We need a last filter ahead of an 800 W vacuum motor, to stop coarse dust if the nonwoven bag in front of it tears. Air passes through it into slots in the chamber's rear wall.

Measured from that wall: a round ring of 96 mm bore stands 8.5 mm high about the slots, and twelve radial ribs inside it end 4 mm high. The back of the full bag can come to within 9 mm of the wall. The air is dry and near room temperature. The owner should be able to pull the filter out through the bag's opening, rinse it and push it back, with no tools. Yearly need: 60,000.

A torn bag lets through fluff and grit. Fine dust is not this part's task, so low resistance matters most. Open-cell foam does that and can be rinsed. It must be fully dry before it goes back, or the mains motor behind it draws in the water; the owner's manual has to say so.

The part is a plain disc, cut from 5 mm sheet on a steel-rule die. At 97.5 mm across it is 1.5 mm larger than the ring, so it grips the bore by its own spring and leaves no gap for dust at its edge. It needs no frame or clip.

Lying on the 4 mm ribs, it ends 9 mm from the wall, just where the bag begins. It also stands 0.5 mm proud of the ring. The ribs keep it off the slots, so air can use the whole face of about 72 cm² and not only the foam in front of each slot.

The part in CadQuery (millimetres):

```python
"""Motor filter. Open-cell foam: it stops what a torn bag lets by.

z = 0 lies on the ribs, 4 mm from the chamber's rear wall; +z points away from that wall, to the bag.
"""

import cadquery as cq

MOTOR_FILTER = (96, 5, 4)

height = MOTOR_FILTER[1]

result = cq.Workplane("XY").circle((MOTOR_FILTER[0] + 1.5) / 2).extrude(height)
```
